The last piece of a robot arm: tools bolt to its front, and the wrist reducer turns it from behind. The datum is the reducer's output face; the tool face lies 20 mm ahead.

- Front to ISO 9409-1-100-6-M8: 125 mm outside, 63 mm centring bore 6 deep, six M8 on a 100 circle, one 8 mm pin hole.
- Reducer output: 97 mm across, standing 4 mm out of the reducer's fixed housing, twelve M5 threads on a 78 circle. Its hollow shaft, 44 mm across, turns fast and stands 1 mm proud of the face.
- Load: 60 kg, centred 150 mm ahead of the tool face and 180 mm off the axis. Peak torque 304 N m.
- A zeroing gauge points at the rim, 7 mm ahead of the datum and in line with the tool pin: a 4 mm pin with a 90° point, blunted to 1 mm, that enters 2.5 mm.
- A 28 mm sealing cap closes the middle.
- 1,000 a year.

Tools are changed here for years, so threads and pin hole need strong steel. I take 42CrMo4, turned and then drilled, and blackened, because paint would spoil the standard's faces.

At the back, a rim 2 mm deep and 97 mm across slips over the reducer's output and centres the flange. A relief of 50 x 3 mm keeps it off the spinning hollow shaft, with 2 mm of air. A 28 mm hole through the middle takes the cap.

The M5 heads are sunk, so they stay below the tool face. They fit between the centring bore and the M8 threads, with 2.7 mm of metal left toward the bore. Twelve screws at about 10 kN grip 12 x 10,000 x 0.15 x 0.039 = 700 N m, more than twice the peak torque. The M8 threads are 13 mm deep and blind, so no long screw reaches the reducer.

For the gauge there is a 90° notch, 6 mm wide, in the rim. Its 2 mm pilot hole lets the blunt tip pass, so that the flanks centre.

The model, in OpenSCAD:

```openscad
// Tool flange. z points to the tool; the datum, the reducer's output face, is at z = 150, and the tool face at z = 170.

$fn = 96;
eps = 0.01;

FLANGE_X = 170;
PITCH = 1.25;  // M8
TAP_DRILL = 6.8;  // M8
CLEARANCE = 5.5;  // M5
DRILL_POINT = 140;

NOTCH_D = 6;
NOTCH_PILOT = 2;
NOTCH_DEPTH = 4;
BRIDGE_HEEL = 8;
BRIDGE_REACH = 41;
WAVE_OUT_D = 97;
WAVE_OUT_Z = 25;
WAVE_OUT_PCD = 78;
WAVE_SCREWS = 12;
A6_SEAT = 125;
// ISO 9409-1-100-6-M8
FLANGE_D = 125;
FLANGE_PCD = 100;
FLANGE_BORE = 63;
FLANGE_BORE_DEPTH = 6;
FLANGE_PIN = 8;
// in its back, over the end of the A6 reducer's hollow shaft
FLANGE_RELIEF = 50;
FLANGE_RELIEF_DEPTH = 3;

A6_BRIDGE = A6_SEAT - BRIDGE_HEEL - 1;
A6_OUT = A6_SEAT + WAVE_OUT_Z;
HEAD_D = 9.5;
HEAD_SEAT = A6_OUT + 11;


module circle_of(pcd, count, start = 0) {
    for (k = [0 : count - 1])
        rotate([0, 0, start + 360 * k / count])
            translate([pcd / 2, 0, 0])
                children();
}

// A solid of revolution about z, from [diameter, height] corners.
module turned(profile) {
    rotate_extrude()
        polygon([for (p = profile) [p[0] / 2, p[1]]]);
}

// Full diameter to depth, then the pilot to deep and its drill point.
module blind_hole(d, depth, core, deep) {
    turned([
        [0, eps], [d, eps], [d, -depth], [core, -depth], [core, -deep],
        [0, -deep - core / 2 / tan(DRILL_POINT / 2)]
    ]);
}

module notch() {
    turned([
        [0, eps], [NOTCH_D, eps], [NOTCH_D, 0],
        [NOTCH_PILOT, (NOTCH_PILOT - NOTCH_D) / 2],
        [NOTCH_PILOT, -NOTCH_DEPTH], [0, -NOTCH_DEPTH - 0.6]
    ]);
}

module flange_screw() {
    translate([0, 0, HEAD_SEAT])
        cylinder(d = HEAD_D, h = FLANGE_X - HEAD_SEAT + eps);
    translate([0, 0, A6_OUT - eps])
        cylinder(d = CLEARANCE, h = HEAD_SEAT - A6_OUT + 2 * eps);
}

module body() {
    turned([
        // outside
        [FLANGE_D - 2, A6_OUT - 2],
        [FLANGE_D, A6_OUT - 1],
        [FLANGE_D, FLANGE_X - 1],
        [FLANGE_D - 2, FLANGE_X],
        // inside
        [FLANGE_BORE + 1, FLANGE_X],
        [FLANGE_BORE, FLANGE_X - 0.5],
        [FLANGE_BORE, FLANGE_X - FLANGE_BORE_DEPTH],
        [28, FLANGE_X - FLANGE_BORE_DEPTH],
        [28, A6_OUT + FLANGE_RELIEF_DEPTH],
        [FLANGE_RELIEF, A6_OUT + FLANGE_RELIEF_DEPTH],
        [FLANGE_RELIEF, A6_OUT],
        [WAVE_OUT_D, A6_OUT],
        [WAVE_OUT_D, A6_OUT - 1.5],
        [WAVE_OUT_D + 1, A6_OUT - 2]
    ], $fn = 240);
}

difference() {
    body();

    // heads and screws
    circle_of(WAVE_OUT_PCD, WAVE_SCREWS, 15)
        flange_screw();

    // tool
    translate([0, 0, FLANGE_X])
        circle_of(FLANGE_PCD, 6, 30)
            blind_hole(8, 13, TAP_DRILL, 13 + 3 * PITCH);

    // pin
    translate([FLANGE_PCD / 2, 0, FLANGE_X])
        blind_hole(FLANGE_PIN, 8, FLANGE_PIN - 0.2, 8 + 1);

    // notch
    translate([FLANGE_D / 2, 0, A6_BRIDGE + BRIDGE_REACH])
        rotate([0, 90, 0])
            notch();
}
```
